A servo rotor turns at up to 8000 rpm and is balanced after assembly by taking material away at both ends. One ring at each end of the core provides that material.
- Shaft seat: 20.03 mm diameter; the ring is pressed on. At one end it rests against a 24 mm collar.
- Core side: the ring rests on the core's end. At one end of the rotor, five pegs 0.25 mm high stand out of the core there.
- Magnets: ten, alternating in polarity, between radius 14 and 16.7 mm. At one end they touch the ring, which must not link their fields.
- A binding tape is wound over magnets and rings at 33.4 mm diameter, and bonded to both.
- Room along the shaft: 1.5 mm between the collar and the core at one end; at the other, the seat keeps its full diameter for 1.7 mm beyond the pegs.
- Rotor inertia is to stay low.

The ring touches magnets of alternating polarity, so steel would short part of their flux. Aluminium 5052-H32 doesn't, adds little inertia and drills cleanly.

A plain washer does the job, blanked from 1.5 mm sheet and tumbled. Its outside is 33.4, level with the magnets, so the tape runs straight across and has an edge to bond to. The bore is 20.00, a press of 0.03 on the seat.

Flat faces suit both ends: at one the ring lies on the core, at the other on the five pegs. It needs no pockets and can't be fitted the wrong way round.

Balancing takes little: a flat-bottomed 4 mm hole, 1 mm deep, removes 0.034 g, which at radius 14.3 corrects about 0.48 g mm. There it clears the collar, and the 0.5 mm left under it keeps the cutter off the magnets, which touch the ring at that end. It must not go through.

CAD program (FreeCAD, mm):

```python
"""Balance ring."""

import FreeCAD as App
import Part
from FreeCAD import Vector

CORE_SEAT_D = 20
MAGNET_R = 16.7
BALANCE_T = 1.5


def ring(inner, outer, z0, z1):
    """A ring between two diameters."""
    height = z1 - z0
    body = Part.makeCylinder(outer / 2, height, Vector(0, 0, z0))
    bore = Part.makeCylinder(inner / 2, height, Vector(0, 0, z0))
    return body.cut(bore)


disc = ring(CORE_SEAT_D, 2 * MAGNET_R, 0, BALANCE_T)

result = disc
Part.show(result)
```
